We need 3,000 carriers a year for the rear bearing of a servo motor. Each stays for good in an aluminium end piece that reaches 110 °C.

Datum z = 0 lies 1 mm ahead of the bearing, with the output toward +z. The bearing is a 6202, 35 mm outside and 11 wide, from z = −1 to −12. It must slide along its seat as the shaft grows, yet its outer ring must not creep round; a 35 × 1.5 O-ring is available for that. A wave washer, 28 × 34 mm and 2 mm high when fitted, pushes the bearing forward with 90 N and needs a seat behind it. The radial load is 83 N.

A 19 mm spacer turns with the shaft and passes through the rear. The aluminium boss is 49 mm across. A brake circlip turns just ahead of z = +1.3, and the resolver begins at z = −18.

The bearing has to float, so its seat must neither grip it cold nor gape hot. C45 expands like the bearing and keeps the clearance as bored, with the seat drawn at 35.01 mm.

The ring is turned from tube and cast into the aluminium with 0.4 mm of stock, then bored to size. It is 42 mm outside and 16 long.

At z = −14 a lip with a 27 mm bore takes the wave washer. That is 1 mm less than the washer's inside, so the washer is supported over its full width, and the 19 mm spacer passes with 4 mm to spare.

The O-ring lies at the bearing's middle in a groove 1.15 mm deep. It is squeezed by 23% and drags on the outer ring without locking it lengthwise. The outer keying groove, 3 wide and 1 deep, starts 2 mm behind the O-ring's, so the two never thin the same section: 2.35 mm of wall remains at one and 2.5 at the other. The keying groove is plain and round, so it holds the ring lengthwise but does not key it against turning. A straight knurl on the outside does that: 132 grooves at 1 mm pitch, 0.4 mm deep, run from z = −13 out through the rear end and leave 3.1 mm of wall. It is made before the ring is cast in, so that the aluminium fills it.

The part in CadQuery (millimetres):

```python
"""Rear bearing insert."""

import cadquery as cq

EDGE, ROOT_R = 0.5, 0.5  # lead-in chamfers, and the radius at turned shoulders
GLAND_W = 2
GLAND_DEPTH = 1.15
SEAT_FREE = 0.01
REAR_BEARING = (15, 21.4, 35, 11)
WAVE_GAP = 2
REAR_INSERT_D, REAR_INSERT_L, REAR_INSERT_LEAD, REAR_LIP_BORE = 42, 16, 1, 27
REAR_KEYING = (-9.5, 3, 1)
REAR_KNURL = (-13, 132, 0.4)  # keys the ring against turning: front edge, grooves at 1 mm pitch, depth


def keying(d, front, width, depth):
    return (
        cq.Workplane("XY", origin=(0, 0, front))
        .circle(d / 2 + 1)
        .circle(d / 2 - depth)
        .extrude(-width)
    )


REAR_SEAT_R = (REAR_BEARING[2] + SEAT_FREE) / 2
REAR_LIP = -REAR_INSERT_LEAD - REAR_BEARING[3] - WAVE_GAP
REAR_GLAND = -REAR_INSERT_LEAD - REAR_BEARING[3] / 2


def rear_insert_body():
    front, grooves, depth = REAR_KNURL
    knurl = (
        cq.Workplane("XY", origin=(0, 0, front))
        .polarArray(REAR_INSERT_D / 2, 0, 360, grooves)
        .polygon(4, 2 * depth)  # its inner corner cuts a 90 degree groove
        .extrude(-REAR_INSERT_L)  # out through the rear end
    )
    return (
        cq.Workplane("XY")
        .circle(REAR_INSERT_D / 2)
        .circle(REAR_LIP_BORE / 2)
        .extrude(-REAR_INSERT_L)
        .cut(seat)
        .faces(">Z")
        .edges()
        .chamfer(EDGE)
        .cut(keying(REAR_INSERT_D, *REAR_KEYING))
        .cut(knurl)
    )


seat = cq.Workplane("XY").circle(REAR_SEAT_R).extrude(REAR_LIP).faces("<Z").edges().fillet(ROOT_R)
gland = (
    cq.Workplane("XY", origin=(0, 0, REAR_GLAND))
    .circle(REAR_BEARING[2] / 2 + GLAND_DEPTH)
    .extrude(GLAND_W / 2, both=True)
)

result = rear_insert_body().cut(gland)
```
